A light beam tells a balance where its lever stands. This part holds the lamp and the light sensor on either side of a slit vane on the lever. Heights are from the cell frame's foot, on which the part stands.

- Beam: level, 15 mm up, across the vane.
- Lamp and sensor: metal cans 4.7 mm in diameter and 5 mm long, with a 5.4 mm flange, glued in from outside. They must face each other exactly.
- Vane: 0.5 mm thick, 8 mm wide along the lever, 2 to 2.5 mm off the centreline. Its lower end is 11 mm up, and it moves 0.22 mm up and down.
- Two M2.5 screws from below, 6.5 mm either side of the centreline and 2 mm from the beam.
- A circuit board leaves a bay 22 mm wide.
- Frame and lever are aluminium. From 10 to 30 °C the beam must keep its height relative to them.
- 3,000 a year.

The beam's height is the balance's zero, so this part must grow with warmth exactly as the frame does. In a plastic, 15 mm of height would drift by some 16 µm against aluminium over 20 K. I use aluminium 6061.

The shape is a U that is the same all along, so it is a 10 mm length sawn from a profile. Only holes follow.

The U is 18 mm wide, inside the 22 mm bay, and 19 mm high. Its legs are 5 mm thick, as long as the cans, so each can fills its leg. The 8 mm gap between them leaves 1.5 mm from the vane to the nearer leg. The gap's floor is 8 mm up, 3 mm below the vane.

One 4.75 mm bore goes through both legs in a single pass, which lines up lamp and sensor without adjustment. Below the bore, each leg has enough metal for an M2.5 thread, 7 mm deep.

The model, in OpenSCAD:

```openscad
// Optics holder, drawn where it sits in the weighing cell.
// z = 0 is the underside of the frame's 10 mm foot: the part stands at z = 10,
// and every height here is 10 mm more than in the brief.
// x = 0 is the lever's centreline; y runs along the lever from the pan's axis.

$fn = 96;

FOOT_H = 10;
VANE_Y = 98;
BEAM_Z = 25;
HOLDER_X = [4, 9];
HOLDER_L = 10;
HOLDER_TOP = 29;
CAN_D = 4.7;
HOLDER_SCREWS = [for (s = [-1, 1]) [s * (HOLDER_X[0] + HOLDER_X[1]) / 2, VANE_Y - 2]];
eps = 0.01;

// Blind threads from z0 up to z1, drilled three pitches deeper.
module tapped(places, d, pitch, z0, z1) {
    for (p = places)
        translate([p[0], p[1], z0 - eps]) {
            cylinder(d = d, h = z1 - z0 + eps);
            cylinder(d = d - pitch, h = z1 - z0 + 3 * pitch + eps);
        }
}

function both_sides(half) =
    concat(half, [for (i = [len(half) - 1 : -1 : 0]) [-half[i][0], half[i][1]]]);

// Stands a profile upright at y: its x and y become the piece's x and z.
module facing(y) {
    translate([0, y, 0]) rotate([90, 0, 0]) children();
}

HOLDER_SECTION = both_sides([
    [HOLDER_X[1], FOOT_H],
    [HOLDER_X[1], HOLDER_TOP],
    [HOLDER_X[0], HOLDER_TOP],
    [HOLDER_X[0], BEAM_Z - 7]
]);

module holder() {
    difference() {
        facing(VANE_Y)
            linear_extrude(height = HOLDER_L, center = true)
                polygon(HOLDER_SECTION);
        translate([0, VANE_Y, BEAM_Z])
            rotate([0, 90, 0])
                cylinder(d = CAN_D + 0.05, h = 2 * (HOLDER_X[1] + eps), center = true);
        tapped(HOLDER_SCREWS, 2.5, 0.45, FOOT_H, FOOT_H + 7);
    }
}

holder();
```
